We need 100 lids a year for the rear bay of an outdoor machine, which holds its main circuit board. The lid comes off for service.

Datum: middle of the lid's front edge at the height of the body's flat top; x rearward.
- The bay is 167 wide at x 0 and 96 at x 173, with 6 mm end corners and 2.5 mm walls.
- The walls' top edge starts 15 below the datum and falls 9.2°.
- Two posts with M3 threads stand on the centre line at x 22 and 158. Their tops lie 2.6 under a plane that falls 9.6° from x 16, z 0.
- From x 74 rearward, a glued lamp lens, 2.5 thick, forms the top of the wall.
- A foam strip, 6 × 140, on a ledge 3.5 below the datum must be pressed to 1 mm at the front edge.
- Rain from above and splashes from the side.

Only two screws are available, both on the centre line, so something else must hold the lid's edges in place. A lip inside the wall does it: 1.5 mm thick, reaching 4 mm below the seam with 0.5 mm of play. It also backs the top of the lamp lens and leads splashes down the inside of the wall.

The lid is a shallow tray with 2.5 mm walls. That thickness presses the foam strip to 1 mm and clears the post tops by 0.1 mm. Its rim stands 0.3 mm above the bay's wall, so the screws pull the lid onto its posts and not onto the lens.

A roof at 9.6° shows every layer of a filament print, so the lid is printed from PA12 powder, which also forms the inner lip without supports. The countersunk M3 heads lie 0.4 mm below the surface.

The part in build123d (millimetres):

```python
"""Tail lid, the lid of the rear bay. The brief's datum lies at x 66, y 0, z 216 here."""

from functools import cache
from math import cos, hypot, radians, sin
from build123d import *

WALL = 2.5  # printed shells
SEAM = 0.3  # gap between printed covers
MID_X, MID_Y, BELLY, TOP = 66, 83.5, 122, 216
END_X = 239
TAIL_Y, TAIL_R, TAIL_BREAK, TAIL_FALL, TAIL_FACET = 48, 6, 82, 9.6, 2.5
TAIL_SEAM_Z, TAIL_SEAM_FALL, LID_SCREW_XS = 201, 9.2, (88, 224)
LIP_T = 1.5
LIP_H = 4
LIP_PLAY = 0.5
SUNK_HEAD = {3: 6.72, 4: 8.96}
CLEAR = {3: 3.4, 4: 4.5, 5: 5.5}
DOWN = (Align.CENTER, Align.CENTER, Align.MAX)
CUT = Mode.SUBTRACT


def at(x, y, z, way=(0, 0, 1)):
    """A place whose z axis points out of the work."""
    return Location(Plane((x, y, z), z_dir=way))


def sunk(places, depth):
    return [place * Pos(0, 0, -depth) for place in places]


def falling(x, z, angle):
    """The plane through x, z that falls toward +x."""
    return Plane((x, 0, z), x_dir=(cos(radians(angle)), 0, -sin(radians(angle))), z_dir=(sin(radians(angle)), 0, cos(radians(angle))))


def both_sides(half):
    """An outline that is symmetric about the x axis, from its left half."""
    return [*half, *[(x, -y) for x, y in half[::-1]]]


def outline(points):
    """The points of a face, always counter-clockwise."""
    turn = sum(a[0] * b[1] - b[0] * a[1] for a, b in zip(points, [*points[1:], points[0]]))
    return list(points) if turn > 0 else list(points)[::-1]


def polygon(points, mode=Mode.ADD):
    return Polygon(*outline(points), align=None, mode=mode)


def holes(places, d, depth):
    with Locations(*places):
        Cylinder(d / 2, depth, align=DOWN, mode=CUT)


def lead_in(places, d, size=0.4):
    with Locations(*places):
        Cone(d / 2, d / 2 + size, size, align=DOWN, mode=CUT)


def countersinks(places, m, depth):
    holes(places, CLEAR[m], depth)
    lead_in(places, CLEAR[m], (SUNK_HEAD[m] - CLEAR[m]) / 2)


def half_width(x, tip_y, inset=0):
    """Half the width of the tail at x."""
    taper = (MID_Y - tip_y) / (END_X - MID_X)
    return MID_Y - taper * (x - MID_X) - inset * hypot(1, taper)


def plan(tip_y, r, start=MID_X, inset=0, short=None):
    """The tail from above, tapering toward +x."""
    end = END_X - (inset if short is None else short)
    with BuildSketch() as sketch:
        polygon(both_sides([(start, half_width(start, tip_y, inset)), (end, half_width(end, tip_y, inset))]))
        fillet(sketch.vertices().group_by(Axis.X)[-1], r)
    return sketch.sketch


TAIL_ROOF = falling(TAIL_BREAK, TOP, TAIL_FALL)
TAIL_SEAM = falling(MID_X, TAIL_SEAM_Z, TAIL_SEAM_FALL)


def on_roof(roof, x, y):
    return at(x, y, TOP - (x - roof.origin.X) * roof.z_dir.X / roof.z_dir.Z, roof.z_dir)


COVER_SINK = 0.4
LID_SCREWS = sunk([on_roof(TAIL_ROOF, x, 0) for x in LID_SCREW_XS], COVER_SINK)


@cache
def hull(tip_y, r, break_x, fall, bevel, tip_bevel, wall=0):
    """The tail as one solid, or with a wall the room inside it. A bevel runs round its sloping roof."""
    roof = falling(break_x, TOP, fall).offset(-wall)
    drop = bevel * cos(radians(fall)) - 0.4 * wall
    with BuildPart() as crown:
        extrude(plan(tip_y, max(r - 0.6 * bevel - wall, 2), MID_X, bevel + 0.6 * wall, tip_bevel + wall), TOP + 20)
        split(bisect_by=roof, keep=Keep.BOTTOM)
    with BuildPart() as solid:
        extrude(Pos(0, 0, BELLY + wall) * plan(tip_y, r - wall, MID_X, wall), TOP)
        split(bisect_by=roof.offset(-drop), keep=Keep.BOTTOM)
        loft([part.faces().filter_by(roof)[0] for part in (solid, crown)], ruled=True)
        split(bisect_by=Plane.XY.offset(TOP - wall), keep=Keep.BOTTOM)
    return solid.part


TAIL = (TAIL_Y, TAIL_R, TAIL_BREAK, TAIL_FALL, TAIL_FACET, TAIL_FACET)

inner, start = WALL + LIP_PLAY + LIP_T, MID_X + WALL + 1
with BuildPart() as lip:  # locates the lid, backs the lens and turns splashes down the wall
    extrude(plan(TAIL_Y, TAIL_R - 1, start, 1), TOP)
    split(bisect_by=TAIL_SEAM.offset(SEAM + 1), keep=Keep.TOP)
    extrude(plan(TAIL_Y, TAIL_R - WALL - LIP_PLAY, start, WALL + LIP_PLAY), TOP)
    extrude(plan(TAIL_Y, TAIL_R - inner, MID_X, inner), TOP, mode=CUT)
    split(bisect_by=TAIL_SEAM.offset(-LIP_H), keep=Keep.TOP)
    split(bisect_by=TAIL_SEAM.offset(LIP_H), keep=Keep.BOTTOM)
with BuildPart() as lid:
    add(hull(*TAIL))
    add(hull(*TAIL, WALL), mode=CUT)
    split(bisect_by=TAIL_SEAM.offset(SEAM), keep=Keep.TOP)
    add(lip.part)
    holes(sunk(LID_SCREWS, -COVER_SINK), SUNK_HEAD[3] + 0.6, COVER_SINK)
    countersinks(LID_SCREWS, 3, WALL)

result = lid.part
```
